A robot's track is driven by two toothed discs on one hub. Design the disc nearer the gearbox; 4,000 a year are needed.

All sizes are in mm, radii from the shaft axis. The hub is a hexagon, 15 across flats, and drives this disc directly. Three M3 posts on a 27 circle join it to the second disc, 20 away, and the teeth of both must line up.

The track has a pitch of 9.7, and one turn must lay down 165. Each link has an opening for a tooth, 3.8 wide across the track. It starts 2 from the pin's axis and is 3.6 long. The links' inner face lies 2 inside the line between pins.

Peak torque is 0.8 N m in either direction. Assume that one tooth may take the whole pull of 30 N. Floors are dusty and dry.

165 / 9.7 gives 17 teeth and a pitch radius of 26.4 mm. A profile this flat is quickest by laser, and teeth, holes and hexagon cut in one set-up stay true to each other. The material is 2 mm 5052-H32, tumbled and anodised. It leaves 0.9 mm on each side in the link's opening.

The links' inner face comes to 23.95 mm from the axis, so the root circle is 23.8 mm. Teeth taper from 3.3 mm at the root to 1.8 mm at the tip, which helps them enter. With 30 N acting 2.15 mm above the root, one tooth sees 30 × 2.15 × 6 / (2 × 3.3²) = 18 MPa.

The hexagonal hole is 15.3 mm across flats, to slide over the hub. Three segment windows save mass and leave a 4 mm rim.

Seventeen teeth don't divide by three posts, so the teeth line up in only one of three positions. A 1.6 mm index hole marks it.

CAD program (FreeCAD, mm):

```python
"""Inner disc."""

import math
import FreeCAD as App
import Part
from FreeCAD import Vector

SHEET = 2
M3_HOLE = 3.2
TEETH = 17
ROOT_R, TIP_R = 23.8, 27
TOOTH_FOOT, TOOTH_TIP, TOOTH_R = 3.3, 1.8, 0.5
WINDOW_R, WINDOW_CHORD, WINDOW_CORNER = 19.8, 10, 1.7
POST_R = 13.5
INDEX_R, INDEX_D = 20.5, 1.6
HUB_AF = 15
HUB_PLAY = 0.3

ORIGIN = Vector(0, 0, 0)
Z = Vector(0, 0, 1)


def upright_edges(shape):
    """The edges that run through the thickness of the sheet."""
    return [e for e in shape.Edges if abs(e.CenterOfMass.z - SHEET / 2) < 0.01]


def sprocket_blank():
    """What both discs share. A tooth, a post and the index hole lie on +y."""
    flank = (TOOTH_FOOT - TOOTH_TIP) / 2 / (TIP_R - ROOT_R)

    half_chord = math.sqrt(WINDOW_R**2 - WINDOW_CHORD**2)
    low = Vector(WINDOW_CHORD, -half_chord, 0)
    high = Vector(WINDOW_CHORD, half_chord, 0)
    arc = Part.Arc(low, Vector(WINDOW_R, 0, 0), high).toShape()
    chord = Part.LineSegment(high, low).toShape()
    window = Part.Face(Part.Wire([arc, chord])).extrude(Vector(0, 0, SHEET))
    window = window.makeFillet(WINDOW_CORNER, upright_edges(window))

    foot = TOOTH_FOOT / 2 + flank
    outline = Part.makePolygon([
        Vector(ROOT_R - 1, -foot, 0),
        Vector(TIP_R, -TOOTH_TIP / 2, 0),
        Vector(TIP_R, TOOTH_TIP / 2, 0),
        Vector(ROOT_R - 1, foot, 0),
        Vector(ROOT_R - 1, -foot, 0),
    ])
    tooth = Part.Face(outline).extrude(Vector(0, 0, SHEET))
    tooth = tooth.makeFillet(TOOTH_R, [e for e in upright_edges(tooth) if e.CenterOfMass.x > TIP_R - 0.01])

    # the cylinder's seam is turned to +y, under a tooth
    disc = Part.makeCylinder(ROOT_R, SHEET).rotated(ORIGIN, Z, 90)
    teeth = [tooth.rotated(ORIGIN, Z, 90 + i * 360 / TEETH) for i in range(TEETH)]
    disc = disc.multiFuse(teeth).removeSplitter()
    roots = [e for e in upright_edges(disc)
             if abs(math.hypot(e.CenterOfMass.x, e.CenterOfMass.y) - ROOT_R) < 0.01]
    disc = disc.makeFillet(TOOTH_R, roots)

    for i in range(3):
        disc = disc.cut(window.rotated(ORIGIN, Z, -90 + i * 120))
    for i in range(3):
        a = math.radians(90 + i * 120)
        post = Vector(POST_R * math.cos(a), POST_R * math.sin(a), 0)
        disc = disc.cut(Part.makeCylinder(M3_HOLE / 2, SHEET, post))
    return disc.cut(Part.makeCylinder(INDEX_D / 2, SHEET, Vector(0, INDEX_R, 0)))


hub_r = (HUB_AF + HUB_PLAY) / 2 / math.cos(math.pi / 6)
corners = [Vector(hub_r * math.cos(i * math.pi / 3), hub_r * math.sin(i * math.pi / 3), 0) for i in range(6)]
hexagon = Part.Face(Part.makePolygon(corners + corners[:1])).extrude(Vector(0, 0, SHEET))
disc = sprocket_blank().cut(hexagon)  # driven by the hub's hexagon

result = disc
Part.show(result)
```
